A stiff shell, 52.5 mm in outside radius, holds the left upper arm in a wearable arm support. This piece anchors the strap adjuster that closes the cuff. It is held at one point by a 5 mm rivet under a 15 mm washer, which is the datum. The adjuster's round bar, 5.6 mm thick in an opening 26 mm wide, lies about 44 mm away along the run, which crosses the shell's axis 34 degrees off square; there the adjuster's plane is turned 42 degrees from the shell's surface at the rivet. The strap may pull with the arm's full lift of 67 N, over and over, in sweat and disinfectant. 150 a year are wanted for this side.

The tab has to bend between two planes and swing a little with the strap, so I use 25 mm webbing, which fits the 26 mm opening. It is cut straight and needs no tooling.

The webbing runs from the rivet round the adjuster's bar and back, so that both ends lie together 12 mm behind the rivet. The 5.2 mm hole goes through both plies, and each carries half of the pull. The 12 mm leave 4.5 mm of cloth beyond the washer's edge.

Bar tacks cross both plies 9.5 mm before and behind the rivet. They lie 2 mm outside the washer, which can sit flat, and they keep the plies from creeping apart at the hole. The skewed bend needs no shaping, since the webbing folds over the shell by itself.

CAD program (build123d, mm):

```python
"""Left cuff tab."""

import math
from functools import cache
from build123d import *

PAD_T = 5
FACING_T = 1
WEB_T = 1.2
SHELL_T = 2.5
PLY = WEB_T + 0.1
NECK = 60
NECK_R = 1.8
SEAM = (1, 0.25)  # a line of stitches: width and depth
FACE = PAD_T + FACING_T
RIVET_HOLE = 5.2
RIVET_EDGE = 12
CUFF_LOCK = (56, 110, -34)
CUFF_TAB_X = 24
CUFF_CORNER_R = 4


def outline(corners, inset=0):
    """A flat face through corners (x, y, radius), set in by inset all round. A radius shrinks to what its sides allow."""
    points = [Vector(c[0], c[1]) for c in corners]
    sides = [b - a for a, b in zip(points, points[1:] + points[:1])]
    ways = [side.normalized() for side in sides]
    turns = [math.atan2(ways[i - 1].cross(way).Z, ways[i - 1].dot(way)) for i, way in enumerate(ways)]
    legs = [(c[2] if len(c) > 2 else 0) * math.tan(abs(turn) / 2) for c, turn in zip(corners, turns)]
    room = [min(1, (side.length - 0.5) / max(a + b, 1e-6)) for side, a, b in zip(sides, legs, legs[1:] + legs[:1])]
    left, runs = math.copysign(1, sum(turns)) * inset, []
    for i, (point, turn) in enumerate(zip(points, turns)):
        before, after = ways[i - 1], ways[i]
        point = point + Vector(0, 0, 1).cross(before + after).normalized() * (left / math.cos(turn / 2))
        leg = legs[i] * min(room[i - 1], room[i]) - left * math.tan(turn / 2)
        if legs[i] and leg > 0.1:
            crown = point + (after - before).normalized() * (leg * math.tan(abs(turn) / 4))
            runs.append((point - before * leg, crown, point + after * leg))
        else:
            runs.append((point,))
    with BuildSketch() as flat:
        with BuildLine():
            for run, following in zip(runs, runs[1:] + runs[:1]):
                if len(run) > 1:
                    ThreePointArc(*run)
                Line(run[-1], following[0])
        make_face()
    face = flat.face()
    return face if face.normal_at().Z > 0 else -face


class Drape:
    """The surface that flat stock follows. Each bend is (x where it starts, angle, radius, skew of its line); a positive angle folds up."""

    def __init__(self, *bends, place=Location()):
        self.bends = [(*bend, 0)[:4] for bend in bends]
        self.lines = [Location((x, 0), skew) for x, _, _, skew in self.bends]
        self.spans = [math.radians(abs(angle)) * radius for _, angle, radius, _ in self.bends]
        self.flats = [Location()]
        for k, span in enumerate(self.spans):
            self.flats.append(self.rolled(k, span))
        home = place * self.at(0, 0).inverse()
        self.flats = [home * flat for flat in self.flats]

    def rolled(self, k, run):
        """Where the flat lies when it has rolled so far into bend k."""
        radius = math.copysign(self.bends[k][2], self.bends[k][1])
        return self.flats[k] * self.lines[k] * Pos(0, 0, radius) * Rot(0, -math.degrees(run / radius), 0) * Pos(-run, 0, -radius) * self.lines[k].inverse()

    def at(self, x, y, height=0):
        """The place of a point of the flat, with z square to the cloth."""
        for k, (line, span) in enumerate(zip(self.lines, self.spans)):
            run = (line.inverse() * Pos(x, y)).position.X
            if run < span:
                return self.rolled(k, max(run, 0)) * Pos(x, y, height)
        return self.flats[-1] * Pos(x, y, height)

    def lay(self, pattern, height):
        """The pattern laid on the surface, at a height above it."""
        rest, laid = pattern.faces(), []

        def cut_off(line):
            nonlocal rest
            knife = Plane(line * Rot(0, 90, 0))
            parts = [part for face in rest for part in face.split(knife, Keep.ALL)]
            rest = [part for part in parts if knife.to_local_coords(part.center(CenterOf.MASS)).Z > 0]
            return [part for part in parts if part not in rest]

        for k, (_, angle, radius, _) in enumerate(self.bends):
            laid += [self.flats[k] * Pos(0, 0, height) * face for face in cut_off(self.lines[k])]
            count = math.ceil(abs(angle) / 100)
            step = self.spans[k] / count
            for j in range(count):
                middle = self.lines[k] * Pos((j + 0.5) * step, 0)
                for face in cut_off(middle * Pos(step / 2, 0)):
                    laid.append(self.rolled(k, (j + 0.5) * step) * middle * on_drum(middle.inverse() * face, math.copysign(radius, angle), height))
        laid += [self.flats[-1] * Pos(0, 0, height) * face for face in rest]
        return laid


def backward(bends):
    """The same bends, with x turned round."""
    return [(-x - math.radians(abs(angle)) * radius / polar(1, skew)[0], angle, radius, -skew) for x, angle, radius, skew in reversed(Drape(*bends).bends)]


def turned_back(leg, bar, thickness, side):
    """Webbing turns round a bar at x and comes back over its leg (side 1) or under it. Gives the bends of this end, and which of its points lies on an x of the leg."""
    eye, neck, (cos, sin) = (thickness - WEB_T) / 2, math.radians(NECK), polar(1, NECK)
    run = (2 * eye - PLY - (eye + NECK_R) * (1 - cos)) / sin
    dip = bar + (math.pi + neck) * eye + run
    origin = Vector(dip + neck * NECK_R + bar - (eye + NECK_R) * sin - run * cos, 0)
    back = backward(leg)

    def over(x):
        point = origin - (x, 0)
        for start, angle, radius, skew in back:
            passed = min(max(polar(-x - start, skew)[0] / radius, 0), math.radians(abs(angle)))
            point -= polar(side * math.copysign(PLY, angle) * passed, skew)
        return point

    bends = [(bar, side * (180 + NECK), eye), (dip, -side * NECK, NECK_R)]
    for start, angle, radius, skew in back:
        point = over(-start)
        bends.append((point.X + point.Y * math.tan(math.radians(skew)), -angle, radius - side * math.copysign(PLY, angle), skew))
    return bends, over


class Tape(Drape):
    """The middle of straight webbing that lies on z = 0. Its first and its last end may turn round a bar (x, the eye's thickness, side) and come back as far as start or end;
    a first end that hangs free has the bends of tail."""

    def __init__(self, width, start, end, *bends, first=None, last=None, tail=None):
        plain = lambda x: Vector(x, 0)
        before, under = turned_back(backward(tail or bends), -first[0], *first[1:]) if first else ([], plain)
        after, over = turned_back(bends, *last) if last else ([], plain)
        super().__init__(*backward(before), *bends, *after, place=Pos(0, 0, WEB_T / 2))
        self.plies = [lambda x: Vector(-under(-x).X, under(-x).Y)] * bool(first) + [plain] + [over] * bool(last)
        self.width, self.ends = width, (self.plies[0](start).X, self.plies[-1](end).X)
        if tail:
            del self.plies[0]

    def through(self, x):
        """Where a needle or a punch at x meets each ply, on the flat pattern."""
        return [ply(x) for ply in self.plies if self.ends[0] < ply(x).X < self.ends[1]]

    def under(self, x):
        return self.at(x, 0, -WEB_T / 2)


def on_drum(face, radius, height):
    """A flat face rolled onto a drum that touches it along the y axis."""
    drum = radius - height

    def seen(wire):
        edges = []
        for edge in wire.edges():
            run = edge @ 1 - edge @ 0
            count = 1 if edge.geom_type == GeomType.LINE and min(abs(run.X), abs(run.Y)) < 1e-6 else 6 + int(edge.length / 8)
            points = [(drum * math.sin(p.X / radius), p.Y, radius) for p in edge.positions([i / count for i in range(count + 1)])]
            edges.append(Edge.make_spline(points) if count > 1 else Edge.make_line(*points))
        return Wire(edges)

    box = face.bounding_box()
    arc = Edge.make_three_point_arc(*[(drum * math.sin(a), box.min.Y - 1, radius - drum * math.cos(a)) for a in (-1, 0, 1)])
    shadow = Face(seen(face.outer_wire()), [seen(wire) for wire in face.inner_wires()])
    rolled = (Face.extrude(arc, (0, box.size.Y + 2, 0)) & Solid.extrude(shadow, (0, 0, -1.1 * drum))).face()
    return rolled if rolled.normal_at().Z > 0 else -rolled


def cut(pattern, thickness, drape=Drape(), height=0, seams=(), seam_side=1):
    """A piece cut from flat stock and laid on a drape, with its seams sunk into one face. It keeps its flat pattern for the cutting table."""
    layers = [(drape.lay(pattern, height), thickness, Mode.ADD)]
    layers += [(drape.lay(trace(seam, SEAM[0]), height + thickness * (seam_side > 0) - SEAM[1]), 2 * SEAM[1], Mode.SUBTRACT) for seam in seams]
    with BuildPart() as piece:
        for faces, amount, mode in layers:
            if drape.bends:
                thicken(faces, amount=amount, mode=mode)
            else:
                extrude(faces, amount=amount, dir=(0, 0, 1), mode=mode)
    piece.part.flat = {"pattern": pattern, "thickness": thickness, "drape": drape, "height": height, "seams": seams, "seam_side": seam_side, "hand": 1}
    return piece.part


def strip(start, end, width, radius=0):
    return [(start, -width / 2, radius), (end, -width / 2, radius), (end, width / 2, radius), (start, width / 2, radius)]


def box_stitch(start, end, width):
    a, b, c, d = [corner[:2] for corner in strip(start, end, width)]
    return [Edge.make_line(*ends) for ends in ((a, b), (b, c), (c, d), (d, a), (a, c), (b, d))]


def webbing(tape, tacks=(), boxes=(), rivets=(), seam_side=1):
    """A length of webbing with bar tacks, box stitches (middle, length) and rivet holes through all of its plies."""
    across = tape.width - 5
    seams = [Edge.make_line(spot - (0, across / 2), spot + (0, across / 2)) for x in tacks for spot in tape.through(x)]
    seams += [Pos(spot) * seam for x, length in boxes for spot in tape.through(x) for seam in box_stitch(-length / 2, length / 2, across)]
    pattern = outline(strip(*tape.ends, tape.width))
    for x in rivets:
        pattern -= punched(tape.through(x), RIVET_HOLE)
    return cut(pattern, WEB_T, tape, -WEB_T / 2, seams, seam_side)


def polar(radius, angle):
    return radius * math.cos(math.radians(angle)), radius * math.sin(math.radians(angle))


LOCK_T = 8
LOCK_PITCH = 10


def shell_corner(x):
    """Webbing leaves the cuff adjuster's plane and meets the shell at an x of its pattern: the bend between them, and the whole run."""
    turn, skew = abs(x - CUFF_LOCK[0]) / CUFF_R, -CUFF_LOCK[2]
    leg = (SHELL_R - CUFF_CORNER_R) * math.tan(turn / 2) / polar(1, skew)[0]
    return (leg, -math.degrees(turn), CUFF_CORNER_R, skew), 2 * leg + turn * CUFF_CORNER_R / polar(1, skew)[0]


CUFF_DRAPE = Drape((-108, -48, 40), (-54, -60, 40), (12, -100, 44), (98, -124, 52))
(CUFF_X, CUFF_TURN, CUFF_R, _), (FLAP_X, FLAP_TURN, FLAP_R, _) = CUFF_DRAPE.bends[2:]
SHELL_R, SHELL_END = CUFF_R + FACE + SHELL_T + WEB_T / 2, CUFF_X - math.radians(CUFF_TURN) * CUFF_R
(TAB_CORNER, TAB_RUN), (WEB_CORNER, WEB_RUN) = shell_corner(CUFF_TAB_X), shell_corner(SHELL_END)
CUFF_TAB_TAPE = Tape(25, -RIVET_EDGE, -RIVET_EDGE, TAB_CORNER, last=(TAB_RUN - LOCK_PITCH / 2, LOCK_T, 1))


def punched(spots, d):
    return [Pos(spot) * Face(Wire.make_circle(d / 2)) for spot in spots]


@cache
def make_left_cuff_tab():
    return webbing(CUFF_TAB_TAPE, tacks=(-9.5, 9.5), rivets=[0], seam_side=-1)


result = make_left_cuff_tab()
```
